Design the fixed axle that carries one wheel of a pool cleaner. The same piece must fit the left and right sides, 300,000 a year. Positions run along the wheel axis from the tyre's outer face, inward negative, in mm.

- Two bearings, 13 bore and 7 wide, at -23 to -16 and -11.3 to -4.3. They must slide off by hand.
- A washer and an M8 x 1.25 screw hold the wheel from outside; the screw's tip reaches -22.2.
- Two of the three axles carry a guard disc, 2.2 thick, with its inner face at -26. Its hole is 16.3 across with flats 14.3 apart, and it must not turn.
- The frame's deck lies 4 below the axis. At -43 it has two hollow dowels, 7.2 across and 2.5 high, 15 apart across the axis. 4.2 mm screws pass through them, under a clamp plate 4 above the axis. The deck ends at -34.2, and ribs 3 high on it leave the axle a room 28.6 wide, inward to -52.4.

The tyre may take 100 N upward at -12. It runs in chlorinated water and sand, without grease.

Turned half round on the deck, the same piece fits the other side. The block is also alike above and below, 8 mm high, with 7.35 mm dowel seats in both faces, so that it can't be laid wrong way up.

Moulded acetal stands the water and wear. A solid block would sink, so it is a 3.2 mm middle plate with 2.5 mm ribs to both faces. This ribbed section is the weakest: 100 N × 25 mm / 91 mm³ gives about 27 MPa, under half of acetal's strength.

The journal is 12.94 mm, a slip fit in the bearings. It ends at -4.1, 0.2 mm beyond the outer bearing, so the screw clamps the washer to the stub and leaves the bearings free. A 20 mm flange backs the guard, and a 16.4 mm land with two flats keys it.

The mould parts along the axis and a slide forms the bore. The M8 thread is tapped afterwards, 21 mm deep.

CAD program (FreeCAD, mm):

```python
"""Axle."""

import math
import FreeCAD as App
import Part
from FreeCAD import Vector

WALL, DRAFT = 2.5, 1
CLEAR_D = 4.5
TRACK = 110
FACE_Z = -4
HUB_Z = -23
BEARING_BORE = 13
STUB_D, STUB_END_Z, SHOULDER_Z = BEARING_BORE - 0.06, FACE_Z - 0.1, HUB_Z - 0.2  # a slip fit, so that a wheel comes off by hand
WHEEL_THREAD = 8
WHEEL_PITCH = 1.25
THREAD_END = 3
TAP_DEPTH = 21
BLOCK_W, BLOCK_L, BLOCK_H, BLOCK_Y, BLOCK_PITCH = 28, 18.4, 8, 67, 15
DOWEL_D, DOWEL_H, DOWEL_PLAY = 7.2, 2.5, 0.15  # two hollow dowels on the deck locate each axle
LAND_D, LAND_FLATS, LAND_Z = 16.4, 14.4, -26  # the sand guard's seat


def slope(degrees):
    return math.tan(math.radians(degrees))


def outline(x, y, z, length, width, radius=0):
    """A closed wire round a rectangle that is square to the Y axis."""
    a, b = length / 2 - radius, width / 2 - radius
    corners = [(x + a, z + b), (x - a, z + b), (x - a, z - b), (x + a, z - b)]
    if not radius:
        points = [Vector(cx, y, cz) for cx, cz in corners]
        return Part.makePolygon(points + points[:1])
    arcs = []
    for i, (cx, cz) in enumerate(corners):
        angles = [math.radians(90 * i + turned) for turned in (0, 45, 90)]
        arcs.append([Vector(cx + radius * math.cos(t), y, cz + radius * math.sin(t)) for t in angles])
    edges = []
    for i, arc in enumerate(arcs):
        edges.append(Part.Arc(*arc).toShape())
        edges.append(Part.LineSegment(arc[2], arcs[(i + 1) % 4][0]).toShape())
    return Part.Wire(edges)


def turn(points, origin=Vector(0, 0, 0), x_dir=Vector(1, 0, 0), axis=Vector(0, 0, 1)):
    """Revolves (r, z) points about an axis."""
    profile = [origin + x_dir * r + axis * z for r, z in points]
    return Part.Face(Part.makePolygon(profile + profile[:1])).revolve(origin, axis, 360)


def peg(root, tip, d, draft=DRAFT):
    """A round boss or core pin, d across at its root."""
    root = Vector(*root)
    way, r = Vector(*tip) - root, d / 2
    if draft:
        return Part.makeCone(r, r - way.Length * slope(draft), way.Length, root, way)
    return Part.makeCylinder(r, way.Length, root, way)


def pad(x, z, length, width, y0, y1, radius=0, draft=DRAFT):
    """A rectangular pad or rib that narrows from y0 toward y1."""
    sections = []
    for y, less in ((y0, 0), (y1, abs(y1 - y0) * slope(draft))):
        sections.append(outline(x, y, z, length - 2 * less, width - 2 * less, radius - less if radius else 0))
    return Part.makeLoft(sections, True, True)


def stub(root_z):
    """The journal for a wheel's two bearings, before it is bored and tapped for the wheel screw."""
    r = STUB_D / 2
    return turn([(0, root_z), (r - 0.1, root_z), (r, root_z + 0.1), (r, LAND_Z - 0.1), (LAND_D / 2, LAND_Z), (LAND_D / 2, SHOULDER_Z - 0.03), (r, SHOULDER_Z), (r, STUB_END_Z - 0.6), (r - 0.6, STUB_END_Z), (0, STUB_END_Z)])


def stub_bore(end_z, tapped):
    bores = [
        peg((0, 0, STUB_END_Z), (0, 0, end_z), WHEEL_THREAD - WHEEL_PITCH - 0.05, 0.5),
        peg((0, 0, STUB_END_Z), (0, 0, STUB_END_Z - THREAD_END + 1), WHEEL_THREAD + 0.5, DRAFT),
    ]
    if tapped:
        bores.append(peg((0, 0, STUB_END_Z), (0, 0, STUB_END_Z - TAP_DEPTH), WHEEL_THREAD, 0))
    return bores


tapped = True

block_z = BLOCK_Y - TRACK
solids = []
for side in (-1, 1):
    solids.append(pad(0, block_z, BLOCK_W, BLOCK_L, 0, side * 1.6, 2))
    solids.append(pad(0, block_z + BLOCK_L / 2 - 1.4, BLOCK_W - 4, 2.8, 0, side * BLOCK_H / 2))
    solids.append(pad(0, block_z, WALL, BLOCK_L, 0, side * BLOCK_H / 2))
    solids.append(pad(0, block_z, BLOCK_PITCH, WALL, 0, side * BLOCK_H / 2))
    for k in (-1, 1):
        solids.append(peg((k * BLOCK_PITCH / 2, 0, block_z), (k * BLOCK_PITCH / 2, side * BLOCK_H / 2, block_z), DOWEL_D + 3.6))
        solids.append(pad(k * BLOCK_PITCH / 2, block_z, WALL, BLOCK_L, 0, side * BLOCK_H / 2))
solids.append(stub(block_z + BLOCK_L / 2 - 0.15))
solids.append(turn([(0, LAND_Z - 2.3), (10, LAND_Z - 2.1), (10, LAND_Z - 0.1), (0, LAND_Z)]))

part = solids[0]
for solid in solids[1:]:
    part = part.fuse(solid).removeSplitter()

cuts = []
for k in (-1, 1):
    cuts.append(Part.makeBox(LAND_D, 4, 4, Vector(-LAND_D / 2, k * (LAND_FLATS / 2 + 2) - 2, LAND_Z)))
    seat, top = (DOWEL_D + DOWEL_PLAY) / 2, BLOCK_H / 2
    for side in (-1, 1):  # a seat for the dowel in both faces, so that either may lie on the deck
        cuts.append(turn([(0, 0), (CLEAR_D / 2, 0), (CLEAR_D / 2 + 0.02, top - DOWEL_H - 0.2), (seat - 0.02, top - DOWEL_H - 0.2), (seat, top - 0.3), (seat + 0.3, top), (0, top)],
                         Vector(k * BLOCK_PITCH / 2, 0, block_z), Vector(0, 0, 1), Vector(0, side, 0)))
cuts += stub_bore(block_z + BLOCK_L / 2 + 1, tapped)

for tool in cuts:
    part = part.cut(tool)

result = part.removeSplitter()
Part.show(result)
```
